- Front wheel of a rubber track: turns the track round and carries weight on the ground. It isn't driven.
- Datum: wheel centre plane and axis.
- Track: pitch 65 mm, 8 pitches per turn, 12 mm carcass with its cord in the middle. Drive bars inside are 14 high, 38 long at the foot and 26 at the top, between guide horns 30 apart.
- Axle height must stay the same as bars pass below.
- Bearings: two 6004 (20 x 42 x 12) with inner rings held 24 mm apart. Their outer rings turn with the wheel.
- Frame: inner faces 66 mm each side; where the wheel passes the frame's top, the slot is 30 mm wide.
- Load: 1 kN when the machine tips forward. In reverse the track pulls the wheel back with up to 1.5 kN: two runs of 740 N each, from 92 N m at the sprocket's pitch radius of 124 mm.
- Snow, grit, salt. 1,000 a year.

If this wheel rested on its tooth tips alone, the axle would rise and fall with every bar. So a round rim of 125.4 mm diameter lies between the eight teeth and rolls on the tops of the bars, while the teeth stand 14 mm above it and reach the carcass.

Rim and teeth are 22 mm wide, 4 mm clear of the guide horns and of the frame slot on each side.

The form is sand cast in A356. The web is 16 mm thick so that metal from the hub can feed the 22 mm rim and teeth (0.73).

The hub is 60 mm in diameter and 48 long: two bearings of 12 and the 24 between them. That leaves 9 mm of wall round each seat. The seats are bored 0.02 mm under 42, since the outer rings turn under the load. One is 0.5 mm deeper, so the wheel can't squeeze the bearings against each other.

The part in FreeCAD (millimetres):

```python
"""Front idler."""

import FreeCAD as App
import Part
from FreeCAD import Vector
from math import cos, pi, radians, sin, sqrt, tan

SEAT_6004 = 42
BEARING_W = 12
SEAT_ROOM = 0.5
BEARING_PRESS = 0.02
DRAFT = 2
TRACK_PITCH = 65
CARCASS_T = 12
BAR_H = 14
IDLER_TEETH = 8
TOOTH_H, TOOTH_TIP, TOOTH_ROOT, TOOTH_W = 20, 13, 25, 22
WHEEL_WEB = 16  # the cast teeth are fed from the hub through this web
IDLER_HUB_D, IDLER_HUB_L = 60, 48
ORIGIN, Z_AXIS = Vector(0, 0, 0), Vector(0, 0, 1)


def outline(*corners):
    """A face in the XZ plane with corners (radius, z) or (radius, z, fillet)."""
    points = [Vector(c[0], 0, c[1]) for c in corners]
    edges, ends = [], []
    for i, (corner, p) in enumerate(zip(corners, points)):
        if len(corner) == 2:
            ends.append((p, p))
            continue
        radius = corner[2]
        a = (points[i - 1] - p).normalize()
        b = (points[(i + 1) % len(points)] - p).normalize()
        half_angle = a.getAngle(b) / 2
        start = p + a * (radius / tan(half_angle))
        end = p + b * (radius / tan(half_angle))
        middle = p + (a + b).normalize() * (radius / sin(half_angle) - radius)
        edges.append(Part.Arc(start, middle, end).toShape())
        ends.append((start, end))
    for (_, start), (end, _) in zip(ends, ends[1:] + ends[:1]):
        edges.append(Part.LineSegment(start, end).toShape())
    return Part.Face(Part.Wire(Part.sortEdges(edges)[0]))


def spin(profile):
    """Revolves a profile of (radius, z) corners about z."""
    return outline(*profile).revolve(ORIGIN, Z_AXIS, 360)


def pitch_radius(teeth):
    return teeth * TRACK_PITCH / 2 / pi


def toothed_half(teeth, hub_d, hub_l):
    """One side of a cast track wheel, from the parting up. It has a round rim between its teeth, which rolls on the drive bars."""
    tip = pitch_radius(teeth) - CARCASS_T / 2
    root = tip - TOOTH_H
    top = TOOTH_W / 2
    draft = top * tan(radians(DRAFT))

    # one tooth, its root buried in the rim
    tip_x = sqrt(tip ** 2 - TOOTH_TIP ** 2 / 4)
    slope = (TOOTH_ROOT - TOOTH_TIP) / 2 / (tip_x - root)
    sections = []
    for z, inset in ((0, 0), (top, draft)):
        end_x = tip_x - inset
        root_y = TOOTH_ROOT / 2 - inset * sqrt(1 + slope ** 2)
        tip_y = root_y - slope * (end_x - root)
        sections.append(Part.makePolygon([
            Vector(root, -root_y, z),
            Vector(end_x, -tip_y, z),
            Vector(end_x, tip_y, z),
            Vector(root, root_y, z),
            Vector(root, -root_y, z),
        ]))
    tooth = Part.makeLoft(sections, True, True)

    # rim, web and hub
    rim = tip - BAR_H - 0.05
    web = WHEEL_WEB / 2
    wheel = spin([
        (0, 0),
        (rim, 0),
        (rim - draft, top),
        (root - 12 + 4 * (top - web) / (top + 1 - web), top),
        (root - 12, web, 3),
        (hub_d / 2 + 1, web, 4),
        (hub_d / 2, hub_l / 2),
        (0, hub_l / 2),
    ])
    return wheel.multiFuse([tooth.rotated(ORIGIN, Z_AXIS, 360 * k / teeth) for k in range(teeth)]).removeSplitter()


def idler_casting():
    half = toothed_half(IDLER_TEETH, IDLER_HUB_D, IDLER_HUB_L)
    return half.fuse(half.mirror(ORIGIN, Z_AXIS)).removeSplitter()


def bearing_bore(span, room):
    """Half the bore of a wheel with a 6004 bearing at each end, from the face inward."""
    r, z = (SEAT_6004 - BEARING_PRESS) / 2, span / 2
    return [(r + 0.5, z), (r, z - 0.5), (r, z - BEARING_W - room), (SEAT_6004 / 2 - 3, z - BEARING_W - room)]


def both_ends(half, other):
    return half + [(r, -z) for r, z in other[::-1]]


def make_front_idler():
    bore = spin(both_ends(*[[(0, IDLER_HUB_L / 2)] + bearing_bore(IDLER_HUB_L, room) for room in (0, SEAT_ROOM)]))
    return idler_casting().cut(bore).removeSplitter()


result = make_front_idler()
Part.show(result)
```
